Design the rear third of the top deck for a 10 t carrier. Take the rear edge's midpoint as datum, x across and y forward. The deck reaches x ±500 and meets the next section at y = 2,680. It is joined to upright side plates whose outer faces lie at x ±497. Also welded under it are two flat plates, at least 25 thick, from x ±290 out to the side plates and from y 904 to 1,596, and a 12 mm upright cross wall from y 1,596 to 1,608.

Four load pins stand at x ±410, y 240 and 2,550. Each presses down with up to 13.8 kN through a 60 mm collar, and has a 25 mm seat in a block underneath that is reamed from above. Two loose covers, x ±340, lie on top at y 910 to 1,360 and 1,585 to 1,950. Each has M6 screws 15 in from its corners, and we need the largest practical access below them. A load sensor looks up at x 0, y 350 and needs 20 × 130, long side along y. Indoor use. Two a year; our laser bed is 3 × 1.5 m.

At two a year this is a flat laser-cut plate, 1,000 × 2,680, which fits the bed in one piece. I use 8 mm S355. Under a pin's collar the 13.8 kN spreads over the ring between 60 and 26 mm, about 2,300 mm², so the pressure is only 6 MPa.

The pin holes are 26 mm, one more than the seats, so the reamer passes through the deck and cuts only the block. The access openings are 600 × 370 and 600 × 285, with 30 mm corner radii. Below the first, the thick plates leave 580 of the 600 clear. Each cover laps its opening by 40 all round, which leaves room for the M6 threads 15 in from the cover's edge. A 200 mm strip of deck is left on each side to join the pin areas.

The threads use the full 8 mm and are tapped after welding, so heat and spatter can't spoil them. Six of the eight lie over the thick plates or the cross wall, so there the 5 mm core holes are first drilled on to 14 deep from the deck's top, to give the tap its run-out. The sensor slot is 20 × 130, and the two rear corners are rounded to 12.

CAD program (OpenSCAD, mm):

```openscad
// Rear deck.

$fn = 96;

WIDTH = 1000;
SIDE = WIDTH / 2;
DECK_T = 8;
DECK_CORNER = 12;
BAY = 2680;  // from the rear edge to the next section
PIN_X = 410;
PIN_YS = [240, 2550];
PIN_SEAT = 25;
HATCH_W = 680;
HATCH_LAP = 40;
HATCH_EDGE = 15;
OUTER_HATCH = [-HATCH_W / 2, HATCH_W / 2, 910, 1360];
INNER_HATCH = [-HATCH_W / 2, HATCH_W / 2, 1585, 1950];
SLOT_L = 130;
SLOT_W = 20;
DECK_SLOT_Y = 350;
eps = 1;

module rect(x0, x1, y0, y1, r) {
    offset(r = r)
        translate([x0 + r, y0 + r])
            square([x1 - x0 - 2 * r, y1 - y0 - 2 * r]);
}

module holes(d, points) {
    for (p = points)
        translate(p) circle(d = d);
}

function hatch_screws(h) = [
    for (x = [h[0] + HATCH_EDGE, h[1] - HATCH_EDGE],
         y = [h[2] + HATCH_EDGE, h[3] - HATCH_EDGE]) [x, y]
];

module hatch_opening(h) {
    rect(h[0] + HATCH_LAP, h[1] - HATCH_LAP, h[2] + HATCH_LAP, h[3] - HATCH_LAP, 30);
    holes(6, hatch_screws(h));
}

module outline() {
    hull() {
        for (x = [-SIDE + DECK_CORNER, SIDE - DECK_CORNER])
            translate([x, DECK_CORNER]) circle(DECK_CORNER);
        translate([-SIDE, DECK_CORNER]) square([WIDTH, BAY - DECK_CORNER]);
    }
}

slot = true;

difference() {
    linear_extrude(DECK_T) outline();
    translate([0, 0, -eps])
        linear_extrude(DECK_T + 2 * eps) {
            hatch_opening(OUTER_HATCH);
            hatch_opening(INNER_HATCH);
            holes(PIN_SEAT + 1, [for (x = [-PIN_X, PIN_X], y = PIN_YS) [x, y]]);
            if (slot)
                rect(-SLOT_W / 2, SLOT_W / 2, DECK_SLOT_Y - SLOT_L / 2, DECK_SLOT_Y + SLOT_L / 2, 6);
        }
}
```
